Background: a toy quadcopter's arm is an open channel with a motor sleeve at its end. This part closes it from below. Datum: rotor axis and the arm's underside.

Requirements:
- Snap on without tools, over barbs 0.45 mm proud whose tops are 1.5 mm up: one on each flank (5.9 mm apart) 8.7 mm inboard, one on the outboard side of the 9.4 mm sleeve.
- Keep in a 7 mm motor can that ends 5.55 mm below the datum. Its leads leave downward and need a 1.6 mm bend radius.
- Hold a round lamp board, 6.0 x 0.8 mm, under the motor and let its light out, away from the body. A notch in the board's inboard side, 2.2 mm wide and ending 1.0 mm from the rotor axis, lets the motor's leads through.
- Lead four wires from the hinge end to motor and lamp.
- Take a guard's two pegs, 2.0 x 3 mm, 0.5 mm inboard and 5.8 mm either side.
- End the arm's fold at 85 degrees. The hinge is 18.5 mm inboard and 1.4 mm up; the body's stop edge lies 3 mm inboard of the hinge and 5.4 mm below it.

The snaps choose the material. A loop 0.85 mm thick must spring out 0.40 mm, and its legs would be too short if they started at the seam. I cut the wall free behind them down to 1.4 mm below it. From there to the loop's bar is 3.05 mm, so the strain is at most 1.5 x 0.85 x 0.40 / 3.05² = 5.5%, which PP takes and ABS would not, so the cover is moulded in PP.

A round cup reaches 10.1 mm down. Inside, a shoulder 0.1 mm under the can keeps the motor from backing out. Below it three crush ribs grip the lamp board, and two windows, 2.3 x 3.4 mm, face outboard. One slide forms both.

A 4 mm wide duct beside the cup brings the wires down, and a well at its foot gives the motor's leads room to turn. Two 3.5 mm sockets take the guard's pegs. The trough starts 13.4 mm inboard of the rotor, where its end meets the body's edge at 85 degrees.

CAD program (build123d, mm):

```python
"""Arm cover."""

import math
from build123d import *

ARM_WALL = 1.05
DRAFT = 1.0
LEAST_DRAFT = 0.6
SIDES = (-1, 1)
RIB_PRESS = 0.2
RIB_RELIEF = 0.1
RIB_W = 0.4
BODY_BOTTOM = -4.0
HINGE_U, HINGE_Z = 29.0, 1.4
NOTCH_U = 26.0  # the body's stop edge; like HINGE_U it counts from the body's centre
FOLD = 85
ARM_L = 18.5
ARM_W = 5.9
ROOT_L = 3.5
TUNNEL_W = 2.4
TUNNEL_H = 1.0
SLEEVE_D = 9.4
SLEEVE_H = 11.5
DIMPLE_X, DIMPLE_D, DIMPLE_H = -8.4, 1.3, 0.2
LOOP_X, LOOP_L, LOOP_LEG, LOOP_T, LOOP_TOP, LOOP_FOOT, LOOP_GAP = -8.7, 6.4, 1.3, 0.85, 2.7, -1.4, 0.05
NUB_L, NUB_H = 0.8, 0.4
NOSE_LOOP_ANGLE, NOSE_WINDOW_ANGLE = 64, 38
BARB_TOP = 1.5
BARB_PLAY = 0.15
COVER_H, CUP_R, CUP_BOTTOM = 3.4, 4.55, -10.1
COVER_START = (HINGE_Z - BODY_BOTTOM) * math.sin(math.radians(FOLD)) - (HINGE_U - NOTCH_U) * math.cos(math.radians(FOLD)) - ARM_L
CHUTE_W, CHUTE_H = 4.4, 1.75  # it covers the wires between the arm's round hinge end and the trough
DUCT_X, DUCT_W, DUCT_BOTTOM = -7.4, 4.0, -7.8
SOCKET_X, SOCKET_Y, SOCKET_D, SOCKET_H, SOCKET_HOLE_D = -0.5, 5.8, 3.5, 3.0, 2.0
LIGHT_Y, LIGHT_W, LIGHT_TOP, LIGHT_BOTTOM, LIGHT_START = 1.75, 2.3, -4.6, -8.0, 1.2
LAMP_D = 6.0
LAMP_Z = -7.3
MOTOR_LEAD_X, MOTOR_LEAD_BEND, WELL_Z = -1.25, 1.6, -7.45
MOTOR_D = 7.0
MOTOR_L = 16.0
MOTOR_TOP = SLEEVE_H - ARM_WALL
ON_FLOOR = (Align.CENTER, Align.CENTER, Align.MIN)
HANGING = (Align.CENTER, Align.CENTER, Align.MAX)


def sin(degrees):
    return math.sin(math.radians(degrees))


def cos(degrees):
    return math.cos(math.radians(degrees))


def level(z):
    return Plane.XY.offset(z)


def upright(angle):
    """The vertical plane through the z axis that runs out at this angle."""
    return Plane((0, 0, 0), x_dir=(cos(angle), sin(angle), 0), z_dir=(sin(angle), -cos(angle), 0))


def outline(plane, points):
    with BuildSketch(plane) as sketch:
        with BuildLine():
            Polyline(*points, close=True)
        make_face()
    return sketch.sketch


def oblong(plane, x0, x1, y0, y1, radius=0.0):
    with BuildSketch(plane) as sketch:
        with Locations(((x0 + x1) / 2, (y0 + y1) / 2)):
            if radius:
                RectangleRounded(abs(x1 - x0), abs(y1 - y0), radius)
            else:
                Rectangle(abs(x1 - x0), abs(y1 - y0))
    return sketch.sketch


def seat_ribs(diameter, floor, length):
    """Three crush ribs with a lead-in, which rise from the floor of a seat for this diameter (or hang from it, if the length is negative)"""
    crest, back, ramp = (diameter - RIB_PRESS) / 2, diameter / 2 + 0.3, math.copysign(0.5, length)
    span = math.degrees(RIB_W / crest)
    with BuildPart() as ribs:
        for angle in (0, 120, 240):
            revolve(outline(upright(angle - span / 2), [(crest, floor), (crest, floor + length - ramp), (back, floor + length), (back, floor)]), Axis.Z, span)
    return ribs.part


def cover_room():
    centre = CUP_BOTTOM + CUP_R
    motor_foot, bore, seat = MOTOR_TOP - MOTOR_L, (MOTOR_D + RIB_RELIEF) / 2, (LAMP_D + RIB_RELIEF) / 2
    ledge = LAMP_D / 2 - 0.5
    with BuildPart() as room:
        with BuildSketch(Plane.XZ):
            with BuildLine():
                Polyline((0, centre - CUP_R + ARM_WALL), (0, 0), (bore + 0.12, 0), (bore, motor_foot - 0.1), (seat, motor_foot - 0.1), (seat, LAMP_Z), (ledge, LAMP_Z), (ledge, centre - math.sqrt((CUP_R - ARM_WALL) ** 2 - ledge**2)))
                RadiusArc((ledge, centre - math.sqrt((CUP_R - ARM_WALL) ** 2 - ledge**2)), (0, centre - CUP_R + ARM_WALL), CUP_R - ARM_WALL)
            make_face()
        revolve(axis=Axis.Z)
        extrude(oblong(Plane.XY, COVER_START + ARM_WALL, -SLEEVE_D / 2, ARM_WALL - ARM_W / 2, ARM_W / 2 - ARM_WALL), ARM_WALL - COVER_H, taper=DRAFT)
        extrude(oblong(Plane.XY, DUCT_X + ARM_WALL, 0, ARM_WALL - DUCT_W / 2, DUCT_W / 2 - ARM_WALL), DUCT_BOTTOM + ARM_WALL, taper=LEAST_DRAFT)
        extrude(oblong(Plane.XY, ROOT_L - ARM_L, COVER_START + 2 * ARM_WALL, -TUNNEL_W / 2, TUNNEL_W / 2), -TUNNEL_H)
        turn = MOTOR_LEAD_X - 2 * MOTOR_LEAD_BEND
        well = [(0, motor_foot), (0, WELL_Z), (turn + 1.1, WELL_Z), (turn, DUCT_BOTTOM + ARM_WALL), (turn, motor_foot)]
        extrude(outline(Plane.XZ, well), DUCT_W / 2 - ARM_WALL - 0.1, both=True)
        add(seat_ribs(LAMP_D, LAMP_Z, motor_foot - 0.1 - LAMP_Z), mode=Mode.SUBTRACT)
    return room.part


def loop_reliefs():
    """The wall is cut away behind each leg of the snap loops, so that it bends over 3 mm"""
    def behind(plane, wall):
        return oblong(plane, wall - ARM_WALL - 0.3, wall + LOOP_GAP, LOOP_FOOT, 0)

    leg = (NOSE_LOOP_ANGLE - NOSE_WINDOW_ANGLE) / 2
    with BuildPart() as reliefs:
        for end in SIDES:
            for angle in (90, -90):
                extrude(Pos(LOOP_X + end * (LOOP_L - LOOP_LEG) / 2, 0) * behind(upright(angle), ARM_W / 2), LOOP_LEG / 2, both=True)
            revolve(behind(upright(end * (NOSE_LOOP_ANGLE - leg) / 2 - leg / 2), SLEEVE_D / 2), Axis.Z, leg)
    return reliefs.part


def loop_section(plane, wall):
    """A snap loop that rises from the cover's wall, clear of the arm's."""
    inner, outer = wall + LOOP_GAP, wall + LOOP_GAP + LOOP_T
    return outline(plane, [(wall - 0.4, 0), (inner, 0), (inner, LOOP_TOP - 0.3), (inner + 0.3, LOOP_TOP), (outer, LOOP_TOP), (outer, LOOP_FOOT), (wall - 0.4, LOOP_FOOT - 1.5)])


centre = CUP_BOTTOM + CUP_R
with BuildPart() as cover:
    extrude(oblong(level(-COVER_H + 0.5), DUCT_X, 0, -DUCT_W / 2, DUCT_W / 2), DUCT_BOTTOM + COVER_H - 0.5, taper=LEAST_DRAFT)
    fillet(cover.edges().filter_by_position(Axis.Z, DUCT_BOTTOM - 0.1, -COVER_H), 0.8)
    extrude(oblong(Plane.XY, COVER_START - 0.04, 0, -ARM_W / 2, ARM_W / 2), -COVER_H, taper=DRAFT)
    extrude(oblong(Plane.XY, ROOT_L - ARM_L, COVER_START + 0.5, -CHUTE_W / 2, CHUTE_W / 2), -CHUTE_H)
    with BuildSketch(Plane.XZ):
        with BuildLine():
            Polyline((0, CUP_BOTTOM), (0, 0), (SLEEVE_D / 2, 0), (CUP_R, centre))
            RadiusArc((CUP_R, centre), (0, CUP_BOTTOM), CUP_R)
        make_face()
    revolve(axis=Axis.Z)
    # Sockets for the guard's pegs
    with BuildSketch():
        with Locations((SOCKET_X, SOCKET_Y), (SOCKET_X, -SOCKET_Y)):
            Circle(SOCKET_D / 2)
        with Locations((SOCKET_X, 0)):
            Rectangle(SOCKET_D - 0.9, 2 * SOCKET_Y)
    extrude(amount=-SOCKET_H)
    with Locations((SOCKET_X, SOCKET_Y), (SOCKET_X, -SOCKET_Y)):
        Cylinder(SOCKET_HOLE_D / 2, SOCKET_H, align=HANGING, mode=Mode.SUBTRACT)
    # Three snap loops: a leg at each end and a bar over the arm's barb
    for angle in (90, -90):
        section = loop_section(upright(angle), ARM_W / 2)
        for end in SIDES:
            extrude(Pos(LOOP_X + end * (LOOP_L - LOOP_LEG) / 2, 0) * section, LOOP_LEG / 2, both=True)
        extrude(Pos(LOOP_X, 0) * section.split(level(BARB_TOP + BARB_PLAY)), LOOP_L / 2, both=True)
        nub = outline(upright(angle), [(ARM_W / 2 - 0.4, 0), (ARM_W / 2 + NUB_H, 0), (ARM_W / 2 + NUB_H, -0.5), (ARM_W / 2 - 0.4, -1.3)])
        extrude(Pos(COVER_START + 0.1 + NUB_L / 2, 0) * nub, NUB_L / 2, both=True)
    for start in (-NOSE_LOOP_ANGLE / 2, NOSE_WINDOW_ANGLE / 2):
        revolve(loop_section(upright(start), SLEEVE_D / 2), Axis.Z, (NOSE_LOOP_ANGLE - NOSE_WINDOW_ANGLE) / 2)
    revolve(loop_section(upright(-NOSE_WINDOW_ANGLE / 2), SLEEVE_D / 2).split(level(BARB_TOP + BARB_PLAY)), Axis.Z, NOSE_WINDOW_ANGLE)
    add([cover_room(), loop_reliefs()], mode=Mode.SUBTRACT)
    with Locations((DIMPLE_X - 1.2, 0, -COVER_H)):
        Cone(DIMPLE_D / 2, DIMPLE_D / 4, DIMPLE_H, align=ON_FLOOR, mode=Mode.SUBTRACT)
    for y in (-LIGHT_Y, LIGHT_Y):
        extrude(oblong(Plane.YZ.offset(LIGHT_START), y - LIGHT_W / 2, y + LIGHT_W / 2, LIGHT_BOTTOM, LIGHT_TOP), CUP_R, mode=Mode.SUBTRACT)

result = cover.part
```
